A towing pin of 29.94 mm diameter, hardened and ground, slides 31 mm up and down at about 20 mm/s in a steel guide. Two equal bushes, one on top of the other, line the guide's 36 mm bore, which is 33 mm deep below a wiper. With the pin up, a 2 kN side pull acts 42 mm above the middle of the upper bush. Pin and bushes move only while there is next to no side load. Dust is kept out by the wiper, and the robot works indoors. Two go into each robot: 300 a year.

Each bush is 16 mm long, so the pair fills 32 of the 33 mm. Their centres are then 16 mm apart, and the side pull loads the upper one with 2,000 × 58 / 16 = 7.3 kN. Over 30 × 15 mm that averages 16 MPa, with more at the upper lip.

That pressure comes while the pin stands still, and phosphor bronze takes it without marking a hardened pin.

The outside is 36.05 mm, a 0.05 mm press fit. The bore closes by nearly as much when the bush goes in, so it is turned to 30.05 mm and ends up near 30.00, about 0.06 mm over the pin. Seat and bore are turned in one chucking to be concentric. Every edge has a 0.5 mm chamfer, to start the press fit and to let the pin in.

CAD program (CadQuery, mm):

```python
"""Guide bush."""

import cadquery as cq

PRESS = 0.05  # a bronze bush is so much larger than its seat, and its bore closes by nearly as much
PIN_D = 30
GUIDE_BORE = 36
GUIDE_BUSH_L = 16


def turned(profile):
    """A body of revolution about z, from (radius, z) points."""
    return cq.Workplane("XZ").polyline(profile).close().revolve(360, (0, 0), (0, 1))


def eased(bore_d, d, length, edge=0.5):
    """The profile of a sleeve with a lead-in on every edge."""
    a, b = bore_d / 2, d / 2
    return [(a + edge, 0), (b - edge, 0), (b, edge), (b, length - edge), (b - edge, length), (a + edge, length), (a, length - edge), (a, edge)]


result = turned(eased(PIN_D + PRESS, GUIDE_BORE + PRESS, GUIDE_BUSH_L))
```
